Design the shaft that spins a polishing pad. It runs in a sleeve; heights are from the sleeve's lower face, upward positive.

Two ball bearings, 12 mm bore and 8 mm wide, start at 7 and 104 mm. A lip seal for a 16 mm shaft fills 0 to 7 mm. Above, a universal joint with a 12 mm bore rests on the upper bearing at 112 mm; from 114 mm up, the bore has a 1.5 mm deep flat. The joint has a 3 mm cross hole at 122 mm, square to the flat, and is bored to 129 mm. Below, the pad's stem has an 11.96 mm shank, 28 mm long with a flat from −67 to −51 mm, whose shoulder stops at −73 mm. The stem must be easy to change.

The pad's ball, at −126 mm, brings 200 N along the axis and 100 N sideways. Torque is 5.7 N m at up to 500 rpm. Slurry splashes the lower end. One a year.

Slurry reaches the lower end and a seal rubs on the shaft, which calls for a stainless steel that can be hardened: 420. The spindle is turned with its upper end on a tailstock centre, which steadies the slender journal.

From the top, a 12 mm journal takes both bearings and the joint, with its flat and cross hole. A 16 mm collar serves the seal and stops the lower bearing; the joint closes the stack from above. The lower end is 24 mm across, with a 12 mm bore 30 mm deep for the stem. That leaves a 6 mm wall for one M6 set screw, which bears on the stem's flat, so the pad changes with one key.

Bending is worst at the lower bearing: 100 N × 137 mm = 13.7 N m, on 170 mm³, gives 81 MPa once a turn.

The part in build123d (millimetres):

```python
"""Spindle. Its z runs upward, and the sleeve's lower face is at z = -262."""

import math
from build123d import *

CENTRE_DEPTH = 3.5  # of a 60 degree centre hole
LEAD_IN = 0.5  # chamfer on bores, spigots and shaft ends
RING_FIT, SMALL_FIT = 0.02, 0.008  # of a bearing's ring (m5, N7), and of a small ball bearing's (k5, J7)
FLAT = 1.5
SMALL_BEARING = (12, 28, 8, 17.1)
SHAFT_COLLAR = 16
QUILL_Z = (-262, -150)
SEAL_W = 7
CHUCK_D, CHUCK_END, CHUCK_DEPTH, SPINDLE_TOP = 24, -335, 28, -133
CARDAN_Z = (-120, 34)
CARDAN_PIN = (3, 24)
CARDAN_PIN_AT = 20
UP, DOWN = Location(), Rot(180, 0, 0)
PLUS_X = Rot(0, 90, 0)
CUT = Mode.SUBTRACT


def at_z(z, way=UP):
    return Pos(0, 0, z) * way


def profile(outside, inside=(), edge=LEAD_IN):
    """Half section of a turned piece. A step is (diameter, from, to), or (diameter, diameter, from, to) for a cone; the edges that lead are chamfered."""

    def side(steps, sign):
        steps = [(s[0] / 2, s[-3] / 2, *s[-2:]) for s in steps]
        points = []
        for k, (r0, r1, z0, z1) in enumerate(steps):
            for r, z, way, others in ((r0, z0, 1, steps[:k][::-1]), (r1, z1, -1, steps[k + 1:])):
                leads = r0 == r1 and all(sign * (r - q) > RING_FIT for o in others for q in o[:2])
                step = abs(r - others[0][0]) if others else math.inf
                c = min(step if step < edge + RING_FIT else edge, (z1 - z0) / 3) if leads else 0
                points += [(r - sign * c, z), (r, z + way * c)][::way]
        return points

    start, end = outside[0][-2], outside[-1][-1]
    bore = side(inside, -1) if inside else []
    if not bore or bore[0][1] > start:
        bore = [(0, start), (0, bore[0][1] if bore else end)] + bore
    elif bore[-1][1] < end:
        bore += [(0, bore[-1][1]), (0, end)]
    points = side(outside, 1) + bore[::-1]
    with BuildSketch(Plane.XZ) as section:
        Polygon(*[p for p, q in zip(points, points[1:] + points[:1]) if math.dist(p, q) > 1e-6], align=None)
    return section.sketch


def block(x, y, z, mode=Mode.ADD):
    """A box between the given extents; a single number stands for plus and minus half of it."""
    x, y, z = (v if isinstance(v, tuple) else (-v / 2, v / 2) for v in (x, y, z))
    with Locations((min(x), min(y), min(z))):
        Box(max(x) - min(x), max(y) - min(y), max(z) - min(z), align=Align.MIN, mode=mode)


def disc(d, z0, z1, at=UP, mode=Mode.ADD):
    with Locations(at * Pos(0, 0, (z0 + z1) / 2)):
        Cylinder(d / 2, abs(z1 - z0), mode=mode)


def bore(places, *steps, point=False, chamfer_by=0):
    """A stepped hole under each place. A step is (diameter, depth); point ends it in a 118 degree drill's cone."""
    rim = [(0, 0), (steps[0][0] / 2 + chamfer_by, 0)]
    for (d, depth), top in zip(steps, (chamfer_by, *(s[1] for s in steps))):
        rim += [(d / 2, top), (d / 2, depth)][(top == 0):]
    rim.append((0, steps[-1][1] + point * steps[-1][0] / 2 / math.tan(math.radians(59))))
    cutter = Solid.revolve(Face(Wire.make_polygon([(r, 0, -z) for r, z in rim])), 360, Axis.Z)
    with Locations(*places):
        add(cutter, mode=CUT)


def centre_hole(face):
    with Locations(face * DOWN):
        Cone(CENTRE_DEPTH * math.tan(math.radians(30)), 0, CENTRE_DEPTH, align=(Align.CENTER, Align.CENTER, Align.MIN), mode=CUT)


CHUCK_HOLE = Pos(CHUCK_D / 2, 0, CHUCK_END + CHUCK_DEPTH / 2) * PLUS_X
CARDAN_PINS = [at_z(z + way * CARDAN_PIN_AT, PLUS_X) for z, way in zip(CARDAN_Z, (-1, 1))]

shaft, low = SMALL_BEARING[0], QUILL_Z[0]
with BuildPart() as spindle:
    revolve(profile([(CHUCK_D, CHUCK_END, low - 3), (SHAFT_COLLAR, low - 3, low + SEAL_W), (shaft + SMALL_FIT, low + SEAL_W, SPINDLE_TOP)]), Axis.Z)
    bore([at_z(CHUCK_END, DOWN)], (shaft, CHUCK_DEPTH + 2), point=True, chamfer_by=LEAD_IN)
    centre_hole(at_z(SPINDLE_TOP))
    bore([CHUCK_HOLE], (6, CHUCK_D / 2))
    block((shaft / 2 - FLAT, shaft), shaft, (QUILL_Z[1] + 2, SPINDLE_TOP), CUT)
    disc(CARDAN_PIN[0], -shaft, shaft, CARDAN_PINS[0], CUT)

result = spindle.part
```
